An air-driven training glove has a cloth panel over the knuckles, between the hand wrap and the cloth on the fingers. Design that panel; 20,000 a year.

Datum: the corner where the wrap's front seam meets the little finger's edge of the hand.
- It is sewn to the wrap along the rear seam and to the finger cloth in front, with a zigzag 3 mm wide; only the little finger's cloth laps under it. The palm flap, which closes the wrap, is sewn to its side edge for about 12 mm ahead of the datum.
- It carries four tube brackets, with feet 7.5 mm long and 15.5 mm wide. Their centres lie about 20 mm ahead and 23 across (ring), 23 and 47 (middle), 23 and 70 (index), and 12 ahead on the rounded edge itself (little). The first three feet are turned by about 10, 11 and 15°, with the corner on the thumb's side ahead.
- Each bracket is held by a plate of 7 x 13 mm, 1 mm thick, on the inside of the cloth. The plate's prongs pierce the panel and are cemented in the foot.
- Each bracket can pull away from the hand with 8 N.
- The hand's back rises 20 mm above the side seam within 25 mm of the edge, then runs nearly flat.
- Three straps are sewn to it at the webs between the digits, each pulled with about 10 N.
- It touches skin for half an hour a day.

The panel must follow a hand that curves two ways and still give four brackets a steady seat. Flat cloth would pucker at the little finger's edge, where the surface climbs 20 mm in 25. I therefore shape loop-faced neoprene over a form of the hand; it takes the seams of the straps as well.

It is 2 mm thick, so that the plates behind the brackets press on padding when a bracket pulls away. It does not pad the hand from them: they lie inside it, and alone they would be bare against the skin. I therefore have a patch of soft jersey, 11 x 17 mm and 1 mm thick, with corners of 4.5 mm radius, glued over each plate once its bracket is fixed. The glue is flexible and of a kind made for wear on skin, and holds on the plate's whole face. The patch's rim of 2 mm goes down the plate's edge of 1 mm and leaves 1 mm on the panel, so that a hand sliding in is less likely to catch it. At the little finger the plate ends at the panel's side edge, and the patch runs from about 12 - 5.5 = 6.5 to 12 + 5.5 = 17.5 mm ahead of the datum. Up to about 12 mm the palm flap is sewn to that edge, and the rim is glued over the seam on to the flap's inside; farther ahead it is glued round the free edge. Plate and patch stand 2 mm into the glove, which the palm flap takes up as it closes. The patches are pieces of their own, four to a glove, and the program draws the panel without them.

The length follows from the brackets. The index's foot reaches farthest, as it is turned by 15°: its front corner lies 23 + 3.75 cos 15° + 7.75 sin 15° = 28.6 mm from the rear seam. At 29.5 mm the panel leaves about 1 mm ahead of that corner, and its half of the front zigzag takes 1.5 mm. The corner therefore stands about 0.5 mm over the stitches, and the front seam must be sewn before that bracket is fixed. The patch over its plate comes last: even laid flat it reaches only 23 + 1 cos 15° + 4 sin 15° + 4.5 = 29.5 mm, so it covers some of the stitches but stays off the finger cloth.

Across the hand, the index's turned foot ends at 70 + 7.75 cos 15° + 3.75 sin 15° = 78.5 mm. The panel runs on to 84 mm. At the other side it wraps down round the little finger's edge to the side seam, so that the bracket there stands on whole cloth.

CAD program (FreeCAD, mm):

```python
"""Knuckle panel."""

import math
import FreeCAD as App
import Part
from FreeCAD import Vector

BLACK = 2
PALM_Y, SEAM_Y = -5, 7
WRAP_X = 21.5
WRAP_YAW = 6
WRAP_TILT = 5
KNUCKLE_L = 29.5
KNUCKLE_W = 84
LAST = {
    -14: ((0, 37), (6, 40), (13, 44), (22.5, 54.5), (24, 68), (24, 81), (23, 94),
          (22, 108), (21, 128), (16, 138), (7, 137.5), (1, 130.5), (PALM_Y, 112)),
    4: ((2, 26), (11, 32), (20.5, 40), (27, 55), (27.5, 68), (26.5, 81), (27, 94),
        (25, 108), (25, 127.5), (17.5, 138), (7.5, 136), (0, 128), (PALM_Y, 112)),
    30: ((2, 32.5), (13.5, 34.5), (23.5, 42.5), (30, 56.5), (31, 70), (30, 83), (29.5, 97),
         (27.5, 110), (29, 125), (17, 131), (7.5, 129), (2, 122), (PALM_Y, 110)),
    57: ((2, 34.5), (15, 39.5), (26.5, 46.5), (32.5, 58.5), (33, 71), (33.5, 82), (33.5, 94),
         (33, 105.5), (29.5, 118), (19, 120.5), (8, 123), (-1, 116), (PALM_Y, 103)),
    82: ((2, 40), (17, 41.5), (26, 49.5), (31.5, 60), (32.5, 70), (33, 80), (33, 90),
         (32, 99), (28.5, 105), (19, 107.5), (8, 111.5), (-1.5, 107.5), (PALM_Y, 96)),
    100: ((2, 42.5), (16.5, 44.5), (26.5, 51.5), (31.5, 61), (33, 70), (33.5, 79), (33.5, 88),
          (31, 97), (26.5, 103), (18, 105.5), (9, 109.5), (-0.5, 105.5), (PALM_Y, 92)),
    120: ((2, 43.5), (17, 45.5), (27, 53), (31.5, 62), (33, 70), (33, 79), (33, 88),
          (31, 94), (26, 99), (18, 101), (9, 101), (0, 98.5), (PALM_Y, 90)),
}
LAST_PALM_Z = 48
FLAP_X, FLAP_Z, FLAP_TILT, FLAP_R = 7, 42.5, 8, 13
FAR = 300
WRAP_Z = FLAP_Z - FLAP_R + (WRAP_X - FLAP_X) * math.tan(math.radians(FLAP_TILT))  # on the palm flap's seam
KNUCKLE_PLACE = App.Placement(
    Vector(WRAP_X, SEAM_Y, WRAP_Z),
    App.Rotation(Vector(0, 0, 1), WRAP_YAW) * App.Rotation(Vector(0, 1, 0), WRAP_TILT),
)


def panel(outside, room, low, high):
    """The cloth between two bodies, trimmed square from low to high."""
    box = Part.makeBox(*(b - a for a, b in zip(low, high)), Vector(*low))
    return box.common(outside).cut(room)


def spline(points, start, end, knots):
    """The cubic spline that passes points at knots, with start and end as its end derivatives."""
    n = len(points)
    t = [knots[0]] + knots + [knots[-1]]
    poles = [points[0], points[0] + start * ((knots[1] - knots[0]) / 3)]
    ratios = [0.0]
    # Each inner point is a weighted mean of three poles: solve the tridiagonal system
    for i in range(1, n - 1):
        a, b, c, d, e = t[i - 1:i + 4]
        before = (d - c) ** 2 / ((d - a) * (d - b))
        after = (c - b) ** 2 / ((e - b) * (d - b))
        pivot = 1 - before - after - before * ratios[-1]
        poles.append((points[i] - poles[-1] * before) * (1 / pivot))
        ratios.append(after / pivot)
    poles += [points[-1] - end * ((knots[-1] - knots[-2]) / 3), points[-1]]
    for i in range(n - 2, 0, -1):
        poles[i + 1] = poles[i + 1] - poles[i + 2] * ratios[i]
    curve = Part.BSplineCurve()
    curve.buildFromPolesMultsKnots(poles, [4] + [1] * (n - 2) + [4], knots, False, 3)
    return curve.toShape()


def last_outline(x, offset, steps=48):
    """The hand seen from the arm at x, grown by offset. The corner under the palm flap is cut off."""
    points = [Vector(x, y, z) for y, z in LAST[x]]
    knots = [0.0]
    for p, q in zip(points, points[1:]):
        knots.append(knots[-1] + p.distanceToPoint(q))
    first_way, last_way = Vector(0, 1, 0), Vector(0, 0, -1)
    back = spline(points, first_way, last_way, knots)
    back_length = back.Length
    length = back_length + points[-1].z - LAST_PALM_Z
    spots = []
    for k in range(steps + 1):
        s = length * k / steps
        if s < back_length:
            u = back.getParameterByLength(s)
            spot, way = back.valueAt(u), back.tangentAt(u)
        else:  # straight down the palm
            spot, way = Vector(x, PALM_Y, LAST_PALM_Z + length - s), last_way
        spots.append(spot + way.cross(Vector(1, 0, 0)) * offset)
    speed = length / steps
    outline = spline(spots, first_way * speed, last_way * speed, [float(k) for k in range(steps + 1)])
    return Part.Wire([outline, Part.makeLine(spots[-1], spots[0])])


def last(offset=0):
    """The outside of the wrap, grown by offset."""
    return Part.makeLoft([last_outline(x, offset) for x in LAST], True, False, False, 8)


own = KNUCKLE_PLACE.inverse().toMatrix()

# The soft patches over the brackets' plates are pieces of their own, glued on once the brackets are fixed
result = panel(last().transformed(own), last(-BLACK).transformed(own), (-KNUCKLE_L, 0, -FAR), (0, FAR, KNUCKLE_W))
Part.show(result)
```
